The job: hold an encoder's code disc square and central on a motor's shaft at up to 2,700 rpm. The disc is steel foil, 25.4 across and only 0.05 thick, with an 11.05 hole and 500 lines at radius 11. It is glued on.

Measure from the shaft's shoulder, z = 0, z rearward. The shoulder is 5.98 across, with a 0.3 chamfer on its edge. Behind the shoulder the shaft is 3.98 and 5.7 long, with a flat 0.5 deep centred at z = 3.7. The disc's front face must lie at z = 1.2, in the middle of a sensor's slot. The sensor's body begins at radius 8.5, and a circuit board covers everything from z = 6.5. The part must come off again for service. It runs dry at up to 100 °C; 5,000 a year.

One line and its gap take 2π x 11/500 = 0.14 mm, so the disc must run true within a small part of that. A part turned from 6061 aluminium bar gives a round seat and a square face, and weighs next to nothing on the shaft.

The bore is 4.00 on the 3.98 shaft, so the hub can sit 0.01 off centre. Its front face stops on the shoulder, which sets the disc's height without a gauge. A flange of 15 x 1.2 backs the foil over a ring 1.5 mm wide for the glue and stays 1 mm clear of the sensor. The disc's hole fits over the 11 mm body with 0.05 of play, which can put it another 0.025 off centre. That makes 0.035 in all, a quarter of a line and its gap, and is too much. So the hole only places the disc roughly: screw the hub to a 3.98 pin with the shaft's flat, and centre the track under a microscope to within 0.01 before the glue sets. The screw pushes the hub to the same side on the shaft, so the hub's own 0.01 drops out.

Turning can't give a sharp corner between body and flange: a tool's nose radius of 0.2 would hold the foil about 0.1 off the flange. So the flange's rear face has a groove round the foot of the body, 0.5 wide and 0.2 deep. The radius lies wholly inside it, and 1.5 of the flange's 2 mm are left for the glue.

The hub is 5.7 long, as long as its seat, and 0.8 short of the board. An M2 set screw at z = 3.7 bears on the shaft's flat, so its mark can't jam the hub when it is pulled off.

CAD program (build123d, mm):

```python
"""Code wheel hub."""

from math import cos, radians, sin
from build123d import *

LEAD_IN = 0.3
WHEEL_L = 5.7
WHEEL_D = 11
WHEEL_FLANGE_D = 15
WHEEL_FLANGE_T = 1.2
WHEEL_GROOVE_W, WHEEL_GROOVE_DEPTH = 0.5, 0.2
WHEEL_SET_Z = 3.7
WHEEL_SEAT_D = 4


def polar(radius, angle):
    return radius * cos(radians(angle)), radius * sin(radians(angle))


def section(points):
    """A half section through the axis, from (radius, z) corners."""
    return Face(Wire.make_polygon([(r, 0, z) for r, z in points]))


def inward(x, y, z, angle=90):
    """A plane whose z points at the axis from the side at that angle (90: from above)."""
    return Plane((x, y, z), x_dir=(0, 0, 1), z_dir=(*polar(-1, angle), 0))


def hub_contour(flange_d, flange_t, d, length):
    """A flanged hub's outside, from its rear end to the flange's front edge."""
    return [(d / 2 - LEAD_IN, length), (d / 2, length - LEAD_IN), (d / 2, flange_t), (flange_d / 2, flange_t), (flange_d / 2, 0)]


WHEEL_HUB_CONTOUR = hub_contour(WHEEL_FLANGE_D, WHEEL_FLANGE_T, WHEEL_D, WHEEL_L)

r = WHEEL_SEAT_D / 2
with BuildPart() as hub:
    revolve(section([(r, WHEEL_L), *WHEEL_HUB_CONTOUR, (r + LEAD_IN, 0), (r, LEAD_IN)]), Axis.Z)
    # The groove takes the tool's nose radius, so that the foil lies flat
    foot, floor = WHEEL_D / 2, WHEEL_FLANGE_T - WHEEL_GROOVE_DEPTH
    revolve(section([(foot, floor), (foot + WHEEL_GROOVE_W, floor), (foot + WHEEL_GROOVE_W, WHEEL_FLANGE_T), (foot, WHEEL_FLANGE_T)]), Axis.Z, mode=Mode.SUBTRACT)
    with BuildSketch(inward(0, 0, WHEEL_SET_Z)):
        Circle(2 / 2)
    extrude(amount=-WHEEL_D / 2, mode=Mode.SUBTRACT)

result = hub.part
```
